One shaft carries a servo motor's rotor, both bearings, the output and the encoder. Positions are from the mounting face, plus rearward.
- Output: 24 k6 from -50 to 0, 8 x 7 x 40 key, M8 thread in the end.
- Rubber seal lip on 30 mm at 3.7, up to 4,000 rpm.
- Front bearing, 30 bore, 14 to 33, held both ways; a 1.5 mm circlip is available.
- Rotor packs of 36 bore between two plates of 36.1 bore, 57 to 118, pushed on from the rear; their 5.9 wide tongues reach in to radius 16. An 8 mm ring of 35.99 bore follows.
- Rear bearing, 25 bore, 157 to 172.
- Encoder at 180: 1:3 taper, 9.5 to 6.5 mm, drawn in by an M4 screw that reaches 20 deep.
- Load: 1,900 N radial at -25, 380 N axial, 27 N m peak.
- 6,000 a year.

The diameters step down rearward from a collar, so the rotor parts and rear bearing all slide on from that end. I turn C45 bar of 42 mm, which is the collar's own diameter. The collar, 5 mm long, backs the rotor and takes the pressing force.

Bending at the 24 mm step is 1,900 × 25/1,357 = 35 MPa, and peak torque adds 10 MPa of shear, so plain C45 is enough. Only the seal track, from 1 to 8 mm, is induction hardened, to 55 HRC. Journals, rotor seat and output are ground.

A 37 mm shoulder and a circlip groove hold the front bearing. The rotor seat is 36.04 mm for a press fit. Its keyway floor lies at radius 15.7, just above the 31 mm section behind, so the cutter runs out freely. Both keyways are on the same side.

CAD program (build123d, mm):

```python
"""Shaft."""

from functools import cache
from math import radians, tan
from build123d import *

SHIELD_AT = 174
LEAD_IN = 0.5
FRONT_BEARING, FRONT_BEARING_AT = (30, 72, 19), 14
REAR_BEARING, WAVE_GAP = (25, 52, 15), 2
REAR_BEARING_AT = SHIELD_AT - WAVE_GAP - REAR_BEARING[2]
KEEPER_AT = FRONT_BEARING_AT + FRONT_BEARING[2]
JOURNAL_GRIP = 0.01
BEARING_CLIP = (28.6, 1.6, 1.5)  # DIN 471 for 30, as groove diameter, groove width, thickness
STACK_AT, SHEET_T, SHEETS = 60, 0.5, 110
STACK_L = SHEETS * SHEET_T
STACK_END = STACK_AT + STACK_L
CORE_BORE = 36
CORE_GRIP = 0.04
BALANCE_T = 3
CORE_RING_L = 8
CORE_RING_SPARE = 3
CORE_KEYWAY_W = 6
CORE_KEYWAY_FLOOR = 15.7
END_D, END_L = 24, 50
KEY_H = 7
KEYWAY_DEPTH = 4
KEYWAY_W, KEYWAY_L = 7.96, 40.2  # 8 P9
KEY_FLOOR = END_D / 2 - KEYWAY_DEPTH
SHOULDER_D, COLLAR_D, COLLAR_L, BACK_D, TAIL_D, TAIL_END = 37, 42, 5, 31, 20, SHIELD_AT + 6
TAPER_D, TAPER_SMALL_D, TAPER_L = 9.5, 6.5, 9  # the encoder's 1:3 taper
END_TAP = (8, 1.25, 6.8, 19, 25)
TAPER_TAP = (4, 0.7, 3.3, 22, 25)


def slope(depth, angle):
    return depth * tan(radians(angle))


def outline(points, plane=Plane.XZ):
    """A closed sketch through (u, v) or (u, v, corner radius); on Plane.XZ it is a half section, radius against z."""
    with BuildSketch(plane) as sketch:
        Polygon(*[p[:2] for p in points], align=None)
        for u, v, r in [p for p in points if len(p) > 2]:
            fillet(sketch.vertices().sort_by_distance((u, v, 0))[0], r)
    return sketch.sketch


def tapped_hole(tap):
    """The room of a tapped hole that goes down from the origin."""
    d, _, core, thread, depth = tap
    with BuildPart() as hole:
        revolve(outline([(0, 0), (d / 2, 0), (d / 2, -thread), (core / 2, -thread), (core / 2, -depth), (0, -depth - slope(core / 2, 20))]), Axis.Z)
    return hole.part


def groove(floor_r, z0, z1, mouth_r):
    """The room of a turned groove."""
    with BuildPart() as ring:
        revolve(outline([(floor_r, z0), (mouth_r, z0), (mouth_r, z1), (floor_r, z1)]), Axis.Z)
    return ring.part


FRONT_JOURNAL_R, REAR_JOURNAL_R, CORE_SEAT_R = (FRONT_BEARING[0] + JOURNAL_GRIP) / 2, (REAR_BEARING[0] + JOURNAL_GRIP) / 2, (CORE_BORE + CORE_GRIP) / 2
END_R = (END_D + JOURNAL_GRIP) / 2
COLLAR_END = STACK_AT - BALANCE_T
CORE_RING_AT = STACK_END + BALANCE_T
CORE_SEAT_END = CORE_RING_AT + CORE_RING_L + CORE_RING_SPARE
CLIP_GROOVE = (BEARING_CLIP[0] / 2, FRONT_BEARING_AT - BEARING_CLIP[1], FRONT_BEARING_AT)
SHAFT_FRONT_PATH = [
    (END_R - 1, -END_L), (END_R, 1 - END_L), (END_R, 0), (FRONT_JOURNAL_R - LEAD_IN, 0), (FRONT_JOURNAL_R, 1), (FRONT_JOURNAL_R, KEEPER_AT),
    (SHOULDER_D / 2, KEEPER_AT), (SHOULDER_D / 2, COLLAR_END - COLLAR_L - (COLLAR_D - SHOULDER_D) / 2), (COLLAR_D / 2, COLLAR_END - COLLAR_L)]
SHAFT_REAR_PATH = [
    (TAIL_D / 2 - LEAD_IN, TAIL_END), (TAIL_D / 2, TAIL_END - LEAD_IN), (TAIL_D / 2, SHIELD_AT - 1), (REAR_JOURNAL_R - LEAD_IN, SHIELD_AT - 1), (REAR_JOURNAL_R, SHIELD_AT - WAVE_GAP),
    (REAR_JOURNAL_R, REAR_BEARING_AT), (BACK_D / 2, REAR_BEARING_AT), (BACK_D / 2, CORE_SEAT_END), (CORE_SEAT_R - LEAD_IN, CORE_SEAT_END), (CORE_SEAT_R, CORE_SEAT_END - 2),
    (CORE_SEAT_R, COLLAR_END), (COLLAR_D / 2, COLLAR_END)]
END_CENTRE_D = 12
KEY_PLANE = Plane((0, -KEY_FLOOR, -END_L / 2), x_dir=(0, 0, 1), z_dir=(0, -1, 0))


@cache
def make_shaft():
    with BuildPart() as shaft:
        revolve(outline([(0, -END_L), *SHAFT_FRONT_PATH, *SHAFT_REAR_PATH[::-1], (0, TAIL_END)]), Axis.Z)
        add(groove(*CLIP_GROOVE, COLLAR_D), mode=Mode.SUBTRACT)
        # keyway for the tongues of sheets and balance plates
        with BuildSketch(Plane((0, -CORE_KEYWAY_FLOOR, (COLLAR_END + CORE_SEAT_END) / 2), x_dir=(0, 0, 1), z_dir=(0, -1, 0))):
            SlotCenterToCenter(CORE_SEAT_END - COLLAR_END, CORE_KEYWAY_W)
        extrude(amount=COLLAR_D / 2, mode=Mode.SUBTRACT)
        # keyway, tight on the key
        with BuildSketch(KEY_PLANE):
            SlotOverall(KEYWAY_L, KEYWAY_W)
        extrude(amount=KEY_H, mode=Mode.SUBTRACT)
        # tapped centre hole
        with Locations(Location((0, 0, -END_L), (180, 0, 0))):
            add(tapped_hole(END_TAP), mode=Mode.SUBTRACT)
        revolve(outline([(0, -END_L), (END_CENTRE_D / 2, -END_L), (0, slope(END_CENTRE_D / 2, 60) - END_L)]), Axis.Z, mode=Mode.SUBTRACT)
        # the encoder's taper and draw thread
        with Locations((0, 0, TAIL_END)):
            add(tapped_hole(TAPER_TAP), mode=Mode.SUBTRACT)
        revolve(outline([(0, TAIL_END), (TAPER_D / 2, TAIL_END), (TAPER_SMALL_D / 2, TAIL_END - TAPER_L), (TAPER_SMALL_D / 2, TAIL_END - TAPER_L - 1), (0, TAIL_END - TAPER_L - 1)]), Axis.Z, mode=Mode.SUBTRACT)
    return shaft.part


result = make_shaft()
```
